Five keys on a hand-held instrument must press five switches and keep ethanol out of the housing, 10,000 sets a year. Measure x across and y up the face, with depth behind it. The face's wall ends at depth 2.4 and the circuit board starts at 6.2. The wall has two D-shaped holes 11.8 × 7.7 mm at (0, 19.6) and (0, 10.4), two 6.6 mm wide and 14.2 mm tall at (±10.7, 15), flat sides facing (0, 15), and a 5.2 mm round one at (−13.3, 27.7). Behind each centre stands a switch 2.5 mm high with 0.2 mm of travel and a 1.6 N dome. A display, 36 × 15 × 2.8 mm, lies on the board at y 41.6 and must be held down without covering its middle 31.4 mm. Board bosses, 4.3 mm across, stand at (±11.6, 0).

Separate keys would need five seals and five guides. One silicone moulding does both jobs and stands ethanol.

The keys stand on a 0.6 mm web, thin enough to give 0.2 mm without adding much to the dome's force. They are 0.2 mm smaller than their holes all round, stand 1 mm proud and have rounded tops. Behind each key a short stud, 2.6 mm across at its end, just reaches the switch.

A rim 1.2 mm wide runs round the web. It is 4.2 mm high in a 3.8 mm gap, so the board squeezes it by 0.4 mm against the face and closes off all five holes together.

Two arms run up beside the display's clear area. They are 1.2 mm thick in a 1.0 mm gap, and their squeeze holds the display on the board.

The model, in CadQuery:

```python
"""Key mat. Five keys on one web. The board presses its rim against the face's wall, which seals the keys' holes; two arms cushion the display."""

import cadquery as cq

ROWS = [(-112, 12.4, 39, 53, 73, 2.5, 2.3), (-66, 13.7, 18.5, 34.2, 55.2, 2.7, 2.3), (-36, 14.3, 5.5, 22.1, 43.7, 2.7, 2.4),
        (-24, 14.9, 0.6, 17.8, 39.4, 2.7, 2.6), (-12, 16.4, -3, 14.4, 36, 2.8, 3.1), (0, 18.7, -4.3, 11.5, 34.2, 3, 4),
        (15, 21, -4.3, 9.2, 33.5, 3.2, 5), (35, 22.2, -4.3, 8, 33.5, 3.4, 5.5), (53.5, 22.2, -4.3, 8, 33.5, 3.4, 5.5)]
SEAM = ROWS[-1][3]
FACE_WALL = 2.4
TAIL_D = 1.6
DISPLAY_Y, DISPLAY = 41.6, (36, 15, 2.8)
KEYS_Y, KEY_PLAY, KEY_PROUD, KEY_TRAVEL = 15, 0.2, 1, 0.2
MAT_EDGE, MAT_T, MAT_RIM, MAT_SQUEEZE, CUSHION_W = [(14.4, 3.2), (16.6, 15), (18, 27), (18, 33.4)], 0.6, 1.2, (0.4, 0.2), 1.8
KEY_SHAPES = {"arrow": (11.2, 7.7), "side": (15.2, 6.6), "power": (5.2, 0)}  # chord and height of a D, or a diameter
KEYS = {"up": ("arrow", 0, KEYS_Y + 4.6, 0), "down": ("arrow", 0, KEYS_Y - 4.6, 180), "back": ("side", -10.7, KEYS_Y, 90),
        "enter": ("side", 10.7, KEYS_Y, -90), "power": ("power", -13.3, 27.7, 0)}
BOARD_T, BOARD_BACK = 1, SEAM - TAIL_D / 2
BOARD_FRONT = BOARD_BACK - BOARD_T
KEY_SWITCH = (4.2, 3.2, 1.7, 2.5, 2.4, KEY_TRAVEL)
pair = lambda x, y: [(-x, y), (x, y)]


def deep(depth):
    """The plane at a depth behind the face."""
    return cq.Workplane("XY", origin=(0, 0, -depth))


def posts(places, d, start, end, draft=0.7):
    """Round bosses or pins along the pull, d across at the depth start and growing toward end."""
    return deep(start).pushPoints(places).circle(d / 2).extrude(start - end, taper=-draft)


def drawn(outline, start, end, draft=0):
    """A flat outline carried from one depth to another, shrinking by the draft."""
    return cq.Workplane("XY").add(outline).toPending().extrude(start - end, taper=draft).translate((0, 0, -start))


def key_outline(kind, grow):
    chord, high = KEY_SHAPES[kind]
    if high:
        bow = (cq.Workplane("XY").moveTo(chord / 2, -high / 2)
               .threePointArc((0, high / 2), (-chord / 2, -high / 2)).close().val())
        outline = bow.fillet2D(1.5, bow.Vertices())
    else:
        outline = cq.Workplane("XY").circle(chord / 2).val()
    return outline.offset2D(grow)[0]


web, (rim_squeeze, cushion_squeeze) = FACE_WALL + MAT_T, MAT_SQUEEZE
edge = cq.Workplane("XY").polyline(MAT_EDGE + [(-x, y) for x, y in MAT_EDGE[::-1]]).close()
outline = edge.val().fillet2D(3, edge.vertices("<Y").vals())

mat = drawn(outline, FACE_WALL, BOARD_FRONT + rim_squeeze)
mat = mat.cut(drawn(outline.offset2D(-MAT_RIM)[0], web, web + BOARD_FRONT))
mat = mat.union(
    deep(FACE_WALL)
    .pushPoints(pair(MAT_EDGE[-1][0] - CUSHION_W / 2, DISPLAY_Y - 1))
    .rect(CUSHION_W, DISPLAY[1] + 1)
    .extrude(FACE_WALL - BOARD_FRONT + DISPLAY[2] - cushion_squeeze)
)
for kind, x, y, turn in KEYS.values():
    key = drawn(key_outline(kind, -KEY_PLAY), FACE_WALL, -KEY_PROUD, 1)
    mat = mat.union(key.rotate((0, 0, 0), (0, 0, 1), turn).translate((x, y, 0)))
mat = mat.edges(">Z").fillet(0.8)
mat = mat.union(posts([(x, y) for _, x, y, _ in KEYS.values()], 2.6, BOARD_FRONT - KEY_SWITCH[3], web, 5))

result = mat
```
